Each lift actuator of a glazing robot pushes on a 20 mm shoulder screw that stands out from the boom's side cheek, and the screw's outer end needs support. From the cheek's face, the actuator's 39.5 mm wide eye is centred at 43.6 mm and the screw's shoulder ends at 73.6 mm. The eye has a 17 mm radius, and its rod swings from straight down to 46° rearward. The cheek reaches 69 mm above the screw, and two 7.94 mm gussets stand 34 mm either side of it. The actuator gives 16 kN, of which half comes here. Build 300 a year.

Supporting the screw at both ends of the eye halves the load at each, but the rod needs the space below. So the bracket reaches over the eye: one 9.53 mm plate, laser-cut and bent once. S235 takes the 15 mm inner bend easily.

Its outer leg starts 64.9 mm from the cheek, 1.5 mm clear of the eye. Bending and welding can move the leg by 1 mm, so a gap of 0.5 mm would let it onto the eye. Its outer side stands 74.4 mm from the cheek, and after welding it is spot-faced, 34 mm wide round the hole, to 73.4 mm. There it ends 0.2 mm short of the shoulder, so that the screw's head does not clamp it; a leg bent to that gap and left unfaced could come under the head. About 8.5 mm of plate is left there, or 7.5 mm if the leg has moved outward by 1 mm. The gussets must reach the leg too: their designer is asked to make them 1 mm longer, 64.9 mm from cheek to leg. The roof's top is 66 mm above the screw, 3 mm below the cheek's edge for the weld.

8 kN on a 69 mm lever make 550 N m. The 92 mm wide roof alone would see about 390 MPa and yield; with the gussets it is near 70 MPa while the rod points straight down. At 46° the screw also pushes the leg forward with 5.8 kN and twists the roof: the gussets' lower edges then see about 170 MPa, still below the 235 MPa at which S235 yields. Below, the leg narrows to a 34 mm radius round the hole, which is reamed after welding.

CAD program (CadQuery, mm):

```python
"""Lift bracket. Reaches over a lift actuator's eye; its spot-face is z = 0, and y is up from the pin."""

import math
import cadquery as cq

T8 = 7.94
T10 = 9.53
LEAD_IN = 0.5  # chamfer at the mouth of a bore
OUTER_W = 88.9
LIFT_PIN = (480, 159)
LIFT_BOSS_X = 76
LIFT_SHOULDER = 50
LIFT_ROOF = 225
LIFT_BEND = 15
FACING, FACING_D = 1, 34  # cut off the leg round the hole after welding, so that the screw's head stays clear however the leg has moved
PIN = 20

BRACKET_TOP, BRACKET_REACH = LIFT_ROOF - LIFT_PIN[1], LIFT_BOSS_X + LIFT_SHOULDER - 0.2 - OUTER_W / 2 - T8

top, reach = BRACKET_TOP, BRACKET_REACH
bend = top - T10 - LIFT_BEND  # y at which the leg starts to bend

# where the flanks meet the round end of the leg
angle = math.atan2(20, 46) - math.acos(34 / math.hypot(46, 20))
flank_x, flank_y = 34 * math.cos(angle), 34 * math.sin(angle)

outline = (
    cq.Workplane("XY", origin=(0, 0, -FACING))
    .moveTo(flank_x, flank_y)
    .lineTo(46, 20)
    .lineTo(46, top)
    .lineTo(-46, top)
    .lineTo(-46, 20)
    .lineTo(-flank_x, flank_y)
    .threePointArc((0, -34), (flank_x, flank_y))
    .close()
    .extrude(reach + FACING)
)

bracket = (
    cq.Workplane("YZ")
    .moveTo(-40, -FACING)
    .lineTo(bend, -FACING)
    .tangentArcPoint((top, T10 - FACING + LIFT_BEND), relative=False)
    .lineTo(top, reach)
    .lineTo(top - T10, reach)
    .lineTo(top - T10, T10 - FACING + LIFT_BEND)
    .tangentArcPoint((bend, T10 - FACING), relative=False)
    .lineTo(-40, T10 - FACING)
    .close()
    .extrude(46, both=True)
    .intersect(outline)
)

# spot-face, and the pin's hole with a lead-in at both mouths
bracket = (
    bracket
    .cut(cq.Workplane("XY").circle(FACING_D / 2).extrude(-2 * FACING))
    .cut(cq.Workplane("XY", origin=(0, 0, -FACING)).circle(PIN / 2).extrude(T10 + FACING))
    .edges(cq.selectors.RadiusNthSelector(0))
    .chamfer(LEAD_IN)
)

result = bracket
```
